Please design the hub that joins three handles to the feed spindle of a portable drill. Measure outward from the face of the frame's bearing flange.

- The spindle is 19.96 mm across and ends at 19.5 mm. It has three drilled spots, 8.5 mm wide, at 9.5 mm, in line with the handles.
- Beyond it a 19.9 mm clutch shaft slides 5.2 mm on the same axis. Three M6 sprung ball screws, 14 mm long, bear on it at 26.5 mm.
- The handles stand 120° apart. Each has a root 8 mm thick that reaches in to the shaft and rocks on a 5 × 30 mm pin, 20 mm from the axis, at 40.5 mm.
- A flat cover closes the end at 54.5 mm, with three M4 screws on a 30 mm circle.

A hand pulls with 200 N, 160 mm from the axis. Oil and chips are about. We need 1,500 a year.

The pull makes 200 × 0.16 = 32 N m, which has to reach the spindle. Three M8 set screws do this with their points in the spindle's spots, at about 32 / 0.010 / 3 = 1.1 kN each. They need good threads, so the hub is 7075-T6 aluminium, with 11.5 mm of wall at the screws. It is turned and bored, slotted, drilled in a jig and anodised.

One 20 mm bore runs right through, so spindle and clutch shaft share an axis. Three slots, 8.1 mm wide and 23.5 mm deep, open at the outer face; their walls guide the handles and take sideways pulls.

The outside is 53 mm. At 20 mm from the axis that leaves a chord of 34.8 mm, but over the pins' outer side, at 22.5 mm, only 28 mm. So the 30 mm pins are not buried: their outer corners stand out by up to 0.5 mm, where a hand can catch on them. The pins must be changed to 5 × 26 mm, which end 0.5 mm below the surface and still have 9 mm of grip on each side of the slot. At 49 mm their ends would stick out. The pin holes are reamed 0.03 mm under size for a press fit. The inner end, which holds only the set screws, steps down to 43 mm.

The model, in OpenSCAD:

```openscad
// Hub. Its axis is z and outward is -z; the face of the bearing flange lies at z = -55.5.

$fn = 96;

PITCH = [[4, 0.7]];
EDGE = 0.4;  // chamfer on turned pieces
NIP = 0.03;
eps = 0.01;  // overlap of cutters

ARMS = [0, 120, 240];
PIN_R = 20;
PIN_Z = -96;
PIN_D = 5;
PIVOT_T = 8;
HUB_FACE = -110;
HUB_STEP = -75;
HUB_END = -55.6;
HUB_D = 53;
HUB_BORE = 20;
SLOT_END = -86.5;
DETENT_Z = -82;
GRUB_Z = -65;
HUB_OUT = [
    [20.5, HUB_FACE],
    [HUB_D / 2, HUB_FACE + 6],
    [HUB_D / 2, HUB_STEP - 2],
    [HUB_D / 2 - 2, HUB_STEP],
    [21.5, HUB_STEP],
    [21.5, HUB_END - EDGE],
    [21.5 - EDGE, HUB_END]
];
HUB_IN = [[HUB_BORE / 2, HUB_FACE], [HUB_BORE / 2, HUB_END]];

// What the drill and the tap take out, from the origin up.
module tapped(size, length) {
    pitch = lookup(size, PITCH);
    r = round((size - pitch + 0.01) * 10) / 10 / 2;
    depth = length + 1.6 * pitch;
    rotate_extrude()
        polygon([
            [0, -eps],
            [size / 2, -eps],
            [size / 2, length],
            [r, length],
            [r, depth],
            [0, depth + r / tan(59)]
        ]);
}

module slot() {
    translate([5, -(PIVOT_T + 0.1) / 2, HUB_FACE - eps])
        cube([HUB_D - 10, PIVOT_T + 0.1, SLOT_END - HUB_FACE + eps]);
}

// the grub and detent screws go through the wall into the bore
module grub() {
    translate([0, 0, GRUB_Z])
        rotate([0, 90, 0])
            cylinder(h = HUB_D, d = 8);
}

module detent() {
    translate([0, 0, DETENT_Z])
        rotate([0, 90, 0])
            cylinder(h = HUB_D, d = 6);
}

module pin() {
    translate([PIN_R, 0, PIN_Z])
        rotate([90, 0, 0])
            cylinder(h = HUB_D, d = PIN_D - NIP, center = true);
}

module cover_screw() {
    rotate([0, 0, 32])
        translate([15, 0, HUB_FACE])
            tapped(4, 8);
}

module hub() {
    difference() {
        rotate_extrude()
            polygon(concat(HUB_OUT, [HUB_IN[1], HUB_IN[0]]));

        for (a = ARMS)
            rotate([0, 0, a]) {
                slot();
                grub();
                detent();
                cover_screw();
                pin();
            }
    }
}

hub();
```
